This is the standing ring gear of an 8:1 planetary stage, inside the aluminium hub of a robot joint's motor. Heights run rearward from the hub's inner shoulder, z = 0.

- Hub bore 38 mm. Four slots 5 mm wide, at 45 degrees to the main axes, cut through its wall from z = 6.7 to the open rear end.
- A stator with a 42 mm bore slides over the hub; nothing may reach it.
- A cover stands against the gear's rear end at z = 9.
- It meshes with three planets of 36 teeth, module 0.4, 20 degrees, profile shift -0.4, on a 9.6 mm radius, with faces from z = 1.6 to 8.1. The sun has 12 teeth. Play per mesh is 0.04 mm.
- It holds 11 N m at the peak, also when the hub is 60 K warmer than at assembly.
- It runs in grease. 1,500 a year.

The tooth count follows from the mesh: 12 + 2 x 36 = 84. The hard part is holding 11 N m in warm aluminium. A 0.04 mm press fit centres the ring, but 60 K takes away 38 x 11e-6 x 60 = 0.025 mm of it. So four lugs, 4.9 mm wide, stand in the hub's slots. At a 19.85 mm mean radius each carries 11 / (4 x 0.01985) = 139 N. They end at 41.4 mm diameter, inside the stator's bore.

Between the lugs the rim is cut back to 36.4 mm. That gives room for 1.1 mm fillets at the lug roots, clear of the slot edges.

The blank is turned from 42CrMo4 bought tempered, the lugs are milled, and the teeth are broached right through its 9 mm length. No quench follows, so the thin ring, 1.9 mm behind the tooth roots and 1.1 mm where it is cut back, stays round.

CAD program (build123d, mm):

```python
"""Input ring gear."""

import math
from build123d import *

PRESS = 0.04  # the input ring gear in the hub
SLIP = 0.05
LEAD = 0.3  # lead-in chamfer
BREAK = 0.2  # broken edge
PRESSURE_ANGLE = 20
SHIFT = 0.4  # + on the suns, - on planets and rings
MODULE1 = 0.4
RING1 = 84
BACKLASH1 = 0.04
RING_ADDENDUM = 0.8  # in modules, short to clear the planets' root fillets
DIAGONAL = 45  # the lugs, from the main axes
RING1_D, RING1_L = 38, 9
RING1_LUGS, RING1_LUG_W, RING1_LUG_L, RING1_LUG_D = 4, 5, 2, 41.4
RING1_NECK_D = 36.4
RING1_LUG_FILLET = 1.1
OUTWARD = (Align.MIN, Align.CENTER)


def polar(radius, angle):
    return radius * math.cos(math.radians(angle)), radius * math.sin(math.radians(angle))


def lathe_section(outside, inside):
    """Half section of a turned piece. Both lists run from front to rear, in corners (diameter, z, chamfer, radius)."""
    corners = outside + inside[::-1]
    with BuildSketch(Plane.XZ) as section:
        with BuildLine():
            Polyline(*[(c[0] / 2, c[1]) for c in corners], close=True)
        make_face()
        for d, z, *edge in corners:
            if any(edge):
                corner = section.vertices().sort_by_distance((d / 2, z, 0))[0]
                chamfer(corner, edge[0]) if edge[0] else fillet(corner, edge[1])
    return section.sketch


def tip_d(module, count, shift):
    return round(module * (count + 2 + 2 * shift), 3)


def ring_bore(module, count):
    return round(module * (count - 2 * RING_ADDENDUM - 2 * SHIFT), 3)


def involute_teeth(module, count, shift, thinning, diameters):
    """Teeth with one on +X. diameters: bottom of the gap, start and end of the flank, top of the tooth."""
    bottom, start, end, top = (d / 2 for d in diameters)
    alpha, pitch_r = math.radians(PRESSURE_ANGLE), module * count / 2
    base_r = pitch_r * math.cos(alpha)
    start = max(start, base_r)

    def half_angle(r):
        roll = math.acos(base_r / r)
        at_pitch = (math.pi / 2 + 2 * shift * math.tan(alpha)) / count - thinning / (2 * pitch_r)
        return math.degrees(at_pitch + math.tan(alpha) - alpha - math.tan(roll) + roll)

    radii = [start + (end - start) * k / 3 for k in range(4)]
    edges = []
    for k in range(count):
        at, step = 360 * k / count, 360 / count
        rising = [polar(r, at - half_angle(r)) for r in radii]
        falling = [polar(r, at + half_angle(r)) for r in radii[::-1]]
        edges += [
            Edge.make_spline([Vector(p) for p in rising]),
            Edge.make_three_point_arc(rising[-1], polar(top, at), falling[0]),
            Edge.make_spline([Vector(p) for p in falling]),
            Edge.make_three_point_arc(falling[-1], polar(bottom, at + step / 2), polar(start, at + step - half_angle(start))),
        ]
    return Face(Wire(edges))


def ring_outline(module, count, backlash):
    """The broach of a ring gear; the bore gives the teeth's tips."""
    bore, root = ring_bore(module, count) - 0.1 * module, tip_d(module, count, -SHIFT) + 0.5 * module
    return involute_teeth(module, count, -SHIFT, -backlash / 2, (bore, bore, root - 0.4 * module, root))


RING1_LUG_AT = RING1_L - RING1_LUG_L
RING1_PROFILE = (
    [(RING1_D + PRESS, 0, LEAD), (RING1_D + PRESS, RING1_LUG_AT), (RING1_LUG_D, RING1_LUG_AT, BREAK), (RING1_LUG_D, RING1_L, BREAK)],
    [(ring_bore(MODULE1, RING1), 0, BREAK), (ring_bore(MODULE1, RING1), RING1_L, LEAD)],
)


def ring_lug_outline():
    """Four lugs carry the ring's torque into the hub; the rim between them is cut back under the press fit."""
    with BuildSketch() as lugs:
        Circle(RING1_NECK_D / 2)
        with PolarLocations(0, RING1_LUGS, DIAGONAL):
            Rectangle(RING1_LUG_D / 2 + 1, RING1_LUG_W - 2 * SLIP, align=OUTWARD)
        fillet([v for v in lugs.vertices() if math.hypot(v.X, v.Y) < RING1_D / 2 and abs(v.Y) > 1], RING1_LUG_FILLET)
    return lugs.sketch


with BuildPart() as ring:
    revolve(lathe_section(*RING1_PROFILE), Axis.Z)
    with BuildSketch(Plane.XY.offset(RING1_LUG_AT)):
        Circle(RING1_LUG_D)
        add(ring_lug_outline(), mode=Mode.SUBTRACT)
    extrude(amount=RING1_LUG_L, mode=Mode.SUBTRACT)
    extrude(ring_outline(MODULE1, RING1, BACKLASH1), RING1_L, mode=Mode.SUBTRACT)

result = ring.part
```
